The robot's arms are chains that lock straight under tendon pull and fold the other way under rubber bands. One repeated body makes up each chain, five to an arm, so we need 60 a year.

Put the origin midway between its two hinges, x along the arm, z toward the tendons. The hinges are 2 mm steel pins, 12 mm long and knurled over 3 mm at one end, at x ±4.5. On each but the arm's outermost turns an eye 5.8 mm wide and 5 mm across; between bodies it is one end of a link, whose other eye is 8 mm away in the next body. Each eye turns 45° away from the tendons, 100° at the arm's root, and never the other way. Two 0.9 mm tendons run at y ±1.6, z 7.5, and pull 3 N together. At the arm's first and last body a rubber band, 3.2 × 1.1 mm, is tied on below the hinges.

The arm works as an oar in glycerine: make it broad, up to 18 mm.

Hinge pitch is 9 + 8 = 17 mm, so a body 16.8 mm long leaves 0.2 mm to its neighbour. Tabs 2 mm thick at both ends meet across that gap when the tendons pull, and lock the chain straight. They rise to z 9.6 and carry the 2 mm tendon holes.

The body is 16 mm wide, to push fluid. Its belly corners are rounded at 6.5 mm, which makes room for the neighbour when the chain folds. Two pockets, 6.4 mm wide, give each link 0.3 mm a side, with a 2.4 mm web between them. A slot through the web takes the band; every body has it, so there is only one part to print.

It is printed in ABS, belly down, so that the pocket walls stand upright. It then stands on a flat only 16.8 - 2 × 6.5 = 3.8 mm long, and the rounded corners beside it overhang, so they are printed on support. Both cheeks are then drilled 2 mm in line from one flank. The hole is blind, so a pin pressed home stops at the right depth and its knurl bites in the near cheek.

The model, in build123d:

```python
"""Segment. The origin lies between the hinge pins; x runs along the flagellum, the tendons lie above.
To change a pin, the floor of its hole is drilled through and the pin punched out."""

from build123d import *

PIN_D = 2
PIN_L = 12
LEAD_IN = 0.3  # chamfer at the mouths of holes
SEG_L, SEG_W, SEG_END_W = 16.8, 16, 13.4
SEG_TOP, SEG_BELLY = 5.5, 5  # above and below the hinge pins
BELLY_R, FLANK_R = 6.5, 2.2
SEG_PINS = 9
POCKET_W, POCKET_TOP, POCKET_MOUTH, POCKET_FLARE, WEB = 6.4, 3.2, 8.8, 2, 2.4
TAB_W, TAB_T, TAB_TOP = 9.5, 2, 9.6
GUIDE_D, GUIDE_Y, GUIDE_Z = 2, 1.6, 7.5
PIN_SUNK, PIN_MOUTH_D = 0.4, 3.8  # the pins' middles lie 0.4 toward the drilled flank, at +y; the hole's mouth is there
BAND_SLOT_W, BAND_SLOT_H, BAND_Z = 3.8, 1.5, -3.2  # the band is hitched through the first and the last segment's web
UP = Align.CENTER, Align.CENTER, Align.MIN
DOWN = Align.CENTER, Align.CENTER, Align.MAX


def drilled(d, depth):
    """A drilled hole with its 118 degree point, from z = 0 down."""
    with BuildPart() as hole:
        with BuildSketch(Plane.XZ):
            Polygon((0, 0), (0, -depth - 0.3 * d), (d / 2, -depth), (d / 2, 0), align=None)
        revolve(axis=Axis.Z)
    return hole.part


def mouth(d):
    """The lead-in of a hole that runs from z = 0 down."""
    return Solid.make_cone(d / 2 - LEAD_IN, d / 2 + LEAD_IN, 2 * LEAD_IN, Plane.XY.offset(-2 * LEAD_IN))


def both_faces(place, width):
    """The two ends of a bore along the place's z, each looking out."""
    return [place * Rot(turn, 0, 0) * Pos(0, 0, width / 2) for turn in (0, 180)]


SEG_HOLE_L = SEG_W / 2 + PIN_L / 2 - PIN_SUNK  # a hinge pin is pressed home to the end of its hole

with BuildPart() as segment:
    with BuildSketch(Plane.XZ) as side:
        with Locations((0, SEG_TOP)):
            Rectangle(SEG_L, SEG_TOP + SEG_BELLY, align=(Align.CENTER, Align.MAX))
        fillet(side.vertices().group_by(Axis.Y)[0], BELLY_R)
    extrude(amount=SEG_W, both=True)
    with BuildSketch():  # barrelled flanks
        with BuildLine():
            for end in (-1, 1):
                ThreePointArc((-SEG_L / 2, end * SEG_END_W / 2), (0, end * SEG_W / 2), (SEG_L / 2, end * SEG_END_W / 2))
                Polyline((end * SEG_L / 2, -SEG_END_W / 2), (end * SEG_L, 0), (end * SEG_L / 2, SEG_END_W / 2))
        make_face()
    extrude(amount=SEG_W, both=True, mode=Mode.INTERSECT)
    fillet(segment.edges().filter_by(lambda e: abs(e.center().Y) > SEG_W / 4), FLANK_R)
    with Locations(*[(end * (SEG_L - TAB_T) / 2, 0, POCKET_TOP) for end in (-1, 1)]):  # tendon guides and straight stops
        Box(TAB_T, TAB_W, TAB_TOP - POCKET_TOP, align=UP)
    with BuildSketch(Plane.XY.offset(POCKET_TOP)):  # link pockets either side of the web
        flare = SEG_L / 2 - POCKET_FLARE
        edge = [(WEB / 2, POCKET_W / 2), (flare, POCKET_W / 2), (SEG_L / 2, POCKET_MOUTH / 2)]
        Polygon(*[(x, -y) for x, y in edge], *edge[::-1], align=None)
        mirror(about=Plane.YZ)
    extrude(amount=-SEG_W, mode=Mode.SUBTRACT)
    with BuildSketch(Plane.YZ):
        with Locations((-GUIDE_Y, GUIDE_Z), (GUIDE_Y, GUIDE_Z)):
            Circle(GUIDE_D / 2)
    extrude(amount=SEG_L, both=True, mode=Mode.SUBTRACT)
    with Locations(*[face for side in (-1, 1) for face in both_faces(Pos(0, side * GUIDE_Y, GUIDE_Z) * Rot(0, 90, 0), SEG_L)]):
        add(mouth(GUIDE_D), mode=Mode.SUBTRACT)
    with Locations((0, 0, BAND_Z)):
        Box(WEB, BAND_SLOT_W, BAND_SLOT_H, mode=Mode.SUBTRACT)
    with Locations(*[Pos(end * SEG_PINS / 2, SEG_W / 2, 0) * Rot(-90, 0, 0) for end in (-1, 1)]):
        add(drilled(PIN_D, SEG_HOLE_L), mode=Mode.SUBTRACT)
        Cone(PIN_D / 2, PIN_MOUTH_D / 2, (PIN_MOUTH_D - PIN_D) / 2, align=DOWN, mode=Mode.SUBTRACT)
    with Locations(*[Pos(end * SEG_PINS / 2, -POCKET_W / 2, 0) * Rot(-90, 0, 0) for end in (-1, 1)]):  # lead-in of the far cheek
        add(mouth(PIN_D), mode=Mode.SUBTRACT)

result = segment.part
```
